Two vertical 12 mm guide shafts carry a small press bar and slide in ball bushings. If someone unscrews the air cylinder that holds the bar up, the shafts would slip down and out. Each needs a cap on its top end to prevent that. The shaft's end has an M6 thread, 12 deep. The bushing's upper end is 21 mm across, and in normal work the shaft's end never comes nearer to it than 50 mm, because the cylinder ends the 120 mm stroke. The bar and shafts weigh 0.7 kg together. The cylinder stands beside the shaft and leaves 20 mm from the shaft's axis. Dry room, 120 caps a year.

The cap is a catch and not a working stop, so it sees one small blow at most: 0.7 kg falling from the top of the stroke, about 170 mm, brings 1.2 J, shared by two caps. Aluminium is enough, and a round piece in 6061 comes off the lathe complete.

It is 24 across and 12 long. A 12 mm bore, 4 deep, sits over the shaft's end and centres it. Above that, 8 mm of metal remain round a 6.6 hole. An M6 x 16 screw passes through and has 8 mm of thread in the shaft.

The lower 4 mm are turned down to 20, so the cap would land within the bushing's 21 mm end. The top edge has a 1 mm chamfer. A split clamping collar would also hold, but it could slip or be set at the wrong height; this one can only go on the end.

CAD program (build123d, mm):

```python
"""Collar."""

from build123d import *

SHAFT_D = 12
COLLAR = dict(d=24, length=12, seat=4)
CLEAR = {3: 3.4, 4: 4.5, 5: 5.5, 6: 6.6}


def outline(corners):
    """A sketch through corners (u, v) or (u, v, radius)."""
    with BuildSketch() as sketch:
        Polygon(*[c[:2] for c in corners], align=None)
        for r in {c[2] for c in corners if len(c) > 2 and c[2]}:
            spots = [Vector(*c[:2]) for c in corners if len(c) > 2 and c[2] == r]
            fillet([v for v in sketch.vertices() if any((Vector(v) - s).length < 1e-5 for s in spots)], r)
    return sketch.sketch


def turned(corners, mode=Mode.ADD):
    """Revolves a half section (radius, z) about z."""
    revolve(Plane.XZ * outline(corners), Axis.Z, mode=mode)


r, long, deep = COLLAR["d"] / 2, COLLAR["length"], COLLAR["seat"]
with BuildPart() as part:
    turned([(SHAFT_D / 2, 0), (r - 2, 0), (r - 2, deep), (r, deep), (r, long - 1), (r - 1, long), (CLEAR[6] / 2, long), (CLEAR[6] / 2, deep), (SHAFT_D / 2, deep)])

result = part.part
```
